Small plate that fixes a motor's rear bearing lengthwise, so that the encoder behind it keeps its distance. Datum: the bracket's face z = 0, centre on the shaft.
- Bearing: outer ring 28 across, its face at z = 0.2. The inner ring, 17.1 across, turns and must stay free.
- A hub 15 across turns in the middle.
- Bracket: two M2.5 threads at (±17.5, 0), about 400 N each. A wall of 42.4 bore surrounds the plate.
- Three pillars 4.8 across stand at radius 17.8, at 55, 125 and 270 degrees. They belong to the encoder holder, whose tube of 39.2 bore stands inside the wall, with a notch 9 wide and 4 high at each thread.
- Above the threads, screw heads of 1.4 must end below z = 4.
- The bearing pushes away from the bracket with up to 213 N.
- 20,000 a year, at about 95 C.

A flat plate does this job, so I stamp it from S355 and zinc plate it.

The pillars rule out a full disc that reaches the screws. The outline is a round middle 30 across, which covers the ring, with straight flanks running to two ears of radius 3.5 at the screws. The ears end at 21.0, just inside the 21.2 wall, and are 6 wide where they enter the tube's notches. The bore of 20 clears the turning inner ring by 1.45 all round.

Because the ring stands 0.2 proud, the plate touches only the ring, and the ears hang free under the screws. Both screws together clamp with 800 N against a push of 213. Each ear bends over the ring's edge with a lever of about 3.8: 400 × 3.8 = 1520 N mm. The plate carries this moment across from ear to ear and is weakest beside the bore, where two strips of 5 leave a section 10 wide. At 2 thick that gives about 230 MPa, still under the steel's 355. With the heads on top the pile ends at z = 3.6.

CAD program (build123d, mm):

```python
"""Bearing retainer. Z = 0 is its underside, which lies 0.2 above the bracket's face."""

from build123d import *

M2_5_CLEAR = 2.9
RETAINER_T, RETAINER_D, RETAINER_BORE, RETAINER_SCREW_R, RETAINER_EAR_R = 2, 30, 20, 17.5, 3.5
RETAINER_SCREWS = [(RETAINER_SCREW_R, 0), (-RETAINER_SCREW_R, 0)]


def retainer_corners():
    """A diamond whose sides touch the ring and both ears, as corners with their radii."""
    r = RETAINER_D / 2
    c = (r - RETAINER_EAR_R) / RETAINER_SCREW_R
    long, short = r / c, r / (1 - c * c) ** 0.5
    return [(long, 0, RETAINER_EAR_R), (0, short, r), (-long, 0, RETAINER_EAR_R), (0, -short, r)]


with BuildPart() as retainer:
    with BuildSketch() as outline:
        Polygon(*[corner[:2] for corner in retainer_corners()], align=None)
        for x, y, radius in retainer_corners():
            fillet(outline.vertices().sort_by_distance((x, y, 0))[0], radius)
    extrude(amount=RETAINER_T)
    Hole(RETAINER_BORE / 2)
    with Locations(*RETAINER_SCREWS):
        Hole(M2_5_CLEAR / 2)

result = retainer.part
```
